Wanted is the rotor shaft of a 0.10 kW motor that turns at 2,850 rpm. Take z = 0 at the motor's mounting face and count into the motor. Outside, the shaft must be a standard end: 11 mm in diameter, 23 mm long, with a 4 × 4 × 16 mm key.

Inside, a lip seal for a 12 mm shaft runs at z = 0 to 7. Ball bearings of 12 mm bore stand at 8.5 to 18.5 and at 127 to 137. The rotor core has a 17 mm bore, sits at 35 to 105 and is pressed on from the front. The air gap round it is only 0.25 mm. Peak torque is 0.67 N m. Bearings are fitted from both ends and must not harm the seal's track. The motor maker builds 200 a year.

The air gap sets the shaft's stiffness; the torque is too small to matter. Between bearing centres 118.5 mm apart, a 17 mm shaft bends about 0.002 mm under 50 N in the middle (FL³/48EI), under a hundredth of the gap. Plain C45 is enough.

I turn it in two chuckings, the long side against the tailstock, and grind all seats. The diameters step up from both ends, so everything slides on. The rotor passes a 16.8 mm length, is pressed onto a 17.03 mm seat and stops at a 20 mm collar.

The front bearing stops on the 16.8 mm step. At the rear, the collar drops to a 17 mm shoulder that presses only on the inner ring.

The seal's track is 11.9 mm, a tenth under the bearing's bore, so the bearing passes without scratching it. It is hardened, because the lip rubs at one place all its life.

The outer end is 11 j6, 10.997 to 11.008 mm, as a standard end is. At 10.98 mm it would always slide easily into a hub, but it would be 0.017 mm too thin. In an 11 H7 hub it is at most 0.008 mm tight, which takes a light push.

The model, in CadQuery:

```python
"""Motor shaft."""

import math
import cadquery as cq

SHELL_L = 132
EDGE, LEAD_IN = 0.5, 1  # chamfers
JOURNAL = 0.01  # k6 under a bearing's inner ring
TRACK = 0.1  # a seal's track is h11, so that the bearing slides over it without scoring it
CENTRE_DEEP = 2.5  # of a 60 degree centre hole
BEARINGS = {
    "6009": (45, 75, 16), "7203": (17, 40, 12), "7202": (15, 35, 11), "6005": (25, 47, 12), "6004": (20, 42, 12), "6003": (17, 35, 10), "6201": (12, 32, 10)}
KEYS = {10: (3, 3, 8, 1.8, 1.4), 11: (4, 4, 16, 2.5, 1.8), 15: (5, 5, 10, 3, 2.3), 30: (8, 7, 0, 4, 3.3), 48: (10, 8, 32, 5, 3.3)}
MOTOR_SHAFT_D = 11  # j6, a standard end
MOTOR_SHAFT_L = 23
STACK_AT = 35
STACK_L = 70
ROTOR_BORE = 17
REAR_SPIGOT = 6
DRIVE_BEARING_AT = 8.5
END_BEARING_AT = SHELL_L - REAR_SPIGOT + LEAD_IN
DRIVE_BEARING_END, END_BEARING_END = DRIVE_BEARING_AT + BEARINGS["6201"][2], END_BEARING_AT + BEARINGS["6201"][2]
STACK_END = STACK_AT + STACK_L
MOTOR_SHAFT_OUTSIDE = [
    (MOTOR_SHAFT_D, -MOTOR_SHAFT_L, 0), (12 - TRACK, 0, DRIVE_BEARING_AT), (12 + JOURNAL, DRIVE_BEARING_AT, DRIVE_BEARING_END),
    (ROTOR_BORE - 0.2, DRIVE_BEARING_END, STACK_AT, 0.2, 0), (ROTOR_BORE + 0.03, STACK_AT, STACK_END), (20, STACK_END, END_BEARING_AT - 2, 0.2, EDGE),
    (17, END_BEARING_AT - 2, END_BEARING_AT, 0, 0.3), (12 + JOURNAL, END_BEARING_AT, END_BEARING_END)]
MOTOR_KEY_AT = -MOTOR_SHAFT_L / 2


def contour(steps):
    """The corners (r, z) of a turned outside, with a chamfer on each edge that stands out."""
    points = []
    for k, (d, z0, z1, *chamfers) in enumerate(steps):
        rises = [(d - steps[n][0]) / 2 if 0 <= n < len(steps) else math.inf for n in (k - 1, k + 1)]
        c0, c1 = (max(min(c, rise), 0) for c, rise in zip(chamfers or (EDGE, EDGE), rises))
        for point in (d / 2 - c0, z0), (d / 2, z0 + c0), (d / 2, z1 - c1), (d / 2 - c1, z1):
            if not points or math.dist(point, points[-1]) > 1e-6:
                points.append(point)
    return points


def key_seat(d, z):
    """The floor of the keyway in a shaft d: x along the shaft, z outward."""
    return cq.Plane(origin=(d / 2 - KEYS[d][3], 0, z), xDir=(0, 0, 1), normal=(1, 0, 0))


def shaft_keyway(d, z):
    return cq.Workplane(key_seat(d, z)).slot2D(KEYS[d][2], KEYS[d][0]).extrude(10)


# the axis, and the centre hole in the motor's end
centre_line = [
    (0, END_BEARING_END),
    (0, -MOTOR_SHAFT_L + CENTRE_DEEP),
    (CENTRE_DEEP * math.tan(math.radians(30)), -MOTOR_SHAFT_L),
]

shaft = (
    cq.Workplane("XZ")
    .polyline(contour(MOTOR_SHAFT_OUTSIDE) + centre_line)
    .close()
    .revolve(360, (0, 0, 0), (0, 1, 0))
    .cut(shaft_keyway(MOTOR_SHAFT_D, MOTOR_KEY_AT))
)

result = shaft
```
